Line crews draw a fuse out of an oil-filled transformer through a barrel that slopes 30° upwards to the front. Oil drips from its mouth, and we want to catch those drips before they reach the cable connectors below.

The barrel is 36 mm across. Two ears on it have a flat front face, square to the barrel's axis, with 4.5 mm holes 49 mm apart, level with the axis. Take the point where the axis meets that face as datum. The mouth is 43 mm further out along the axis and has a 44 mm collar; the lowest point of its front edge hangs about 48 mm in front of the datum and 2 mm above it.

The tray is fitted after the barrel is fixed to the tank. It stands outdoors under a hood, gets oily and is wiped by hand. 1,000 a year.

The tray must hang level from a sloping face. It is laser cut and folded from 2 mm stainless 304, which needs no paint that oil and wiping could lift.

The back leans 30° so that it lies flat on the ears, and the floor then comes out level, 36 mm below the datum. The front slopes up to a lip 86 mm forward. The mouth drips at 48 mm, so drops land well inside. The tray is 100 mm wide, against the collar's 44 mm.

A closed hole to suit the 36 mm barrel would not pass the 44 mm collar. The back therefore has a 37 mm notch, open at the top, and the tray slips on from below. Two 4.5 mm holes match the ears.

The sides are folded up from the floor and not welded to the front and back, which saves a step but leaves 2 mm slits at the corners. It catches drips to be wiped up; a larger spill would seep out.

Cut straight, the tray could cut the hand that wipes it: the top of each side would end in a sharp point both ways, 38° at the lip and 60° at the back, and the upper corners of front and back, those beside the notch too, would be square. These points and corners are therefore rounded to 3 mm in the laser's outline, and all edges are deburred before folding.

The part in OpenSCAD (millimetres):

```openscad
// Drip tray. Level, with the origin on the fuse's axis; its back leans to lie on the housing's ears.

$fn = 96;

FUSE_SLOPE = 30;
FUSE_BARREL_D = 36;
TRAY_W = 100;
TRAY_T = 2;
TRAY_SCREWS = 49;
TRAY_FLOOR = -36;
TRAY_RIM = -11;
TRAY_KNEE = -54;
TRAY_NOSE = -86;
CLEAR_4 = 4.5;
CORNER_R = 3;  // a hand wipes the tray; all edges are deburred too
SIDES = [-1, 1];

half = TRAY_T / 2;
floor_z = TRAY_FLOOR;
rim = TRAY_RIM;
knee = TRAY_KNEE;
nose = TRAY_NOSE;

function back(z) = [z * tan(FUSE_SLOPE) - half / cos(FUSE_SLOPE), z];

heel = back(floor_z)[0];
inner = TRAY_W / 2 - 2 * TRAY_T;
wall = floor_z + 1.5 * TRAY_T;
relief = 1.5 * TRAY_T;

function left_normal(a, b) = let (w = (b - a) / norm(b - a)) [-w[1], w[0]];

// A strip along the corners of its middle line, each bend to the left with the given inside radius.
module bent_section(path, thick, radius) {
    last = len(path) - 1;
    lefts = [for (i = [0 : last - 1]) left_normal(path[i], path[i + 1])];
    middle = radius + thick / 2;

    function edge(side) = [
        path[0] + lefts[0] * side * thick / 2,
        for (i = [1 : last - 1])
            let (
                a = lefts[i - 1],
                b = lefts[i],
                centre = path[i] + (a + b) / (1 + a * b) * middle,
                start = atan2(a[1], a[0]),
                turn = acos(a * b),
                steps = ceil($fn * turn / 360)
            )
            for (k = [0 : steps])
                let (angle = start + turn * k / steps)
                centre + [cos(angle), sin(angle)] * (side * thick / 2 - middle),
        path[last] + lefts[last - 1] * side * thick / 2
    ];

    upper = edge(1);
    lower = edge(-1);
    polygon(concat(lower, [for (i = [len(upper) - 1 : -1 : 0]) upper[i]]));
}

module tray_body() {
    rotate([90, 0, 90])
        linear_extrude(2 * inner, center = true)
            bent_section([[nose, rim], [knee, floor_z], [heel, floor_z], back(7)], TRAY_T, TRAY_T);

    x = TRAY_W / 2 - half;
    for (m = [0, 1])
        mirror([m, 0, 0]) {
            rotate([90, 0, 0])
                translate([0, 0, relief - heel])
                    linear_extrude(heel - knee - 2 * relief)
                        bent_section([[inner - relief, floor_z], [x, floor_z], [x, wall + relief]], TRAY_T, TRAY_T);
            translate([x, 0, 0])
                rotate([90, 0, 90])
                    linear_extrude(2 * half, center = true)
                        offset(r = CORNER_R)
                            offset(delta = -CORNER_R)
                                polygon([[nose, rim], [knee - 2 * TRAY_T, wall], back(wall), back(rim)]);
        }
}

module back_openings() {
    rotate([90 - FUSE_SLOPE, 0, 0])
        linear_extrude(4 * TRAY_T, center = true) {
            hull()
                for (y = [0, 20])
                    translate([0, y])
                        circle(d = FUSE_BARREL_D + 1);
            for (side = SIDES)
                translate([side * TRAY_SCREWS / 2, 0])
                    circle(d = CLEAR_4);
        }
}

// Rounds the corners of a sheet that ends at y = 0. Each edge has the sheet on its left, and is mirrored.
module end_corners(edges) {
    linear_extrude(4 * TRAY_T, center = true)
        for (m = [0, 1])
            mirror([m, 0, 0])
                for (x = edges)
                    translate([x - CORNER_R, -CORNER_R])
                        difference() {
                            square(CORNER_R + 1);
                            circle(CORNER_R);
                        }
}

// The upper corners of front and back, those beside the notch too
module upper_corners() {
    translate([0, nose, rim])
        rotate([atan2(rim - floor_z, nose - knee), 0, 0])
            end_corners([inner]);
    translate(concat([0], back(7)))
        rotate([90 - FUSE_SLOPE, 0, 0])
            end_corners([inner, -(FUSE_BARREL_D + 1) / 2]);
}

difference() {
    tray_body();
    back_openings();
    upper_corners();
}
```
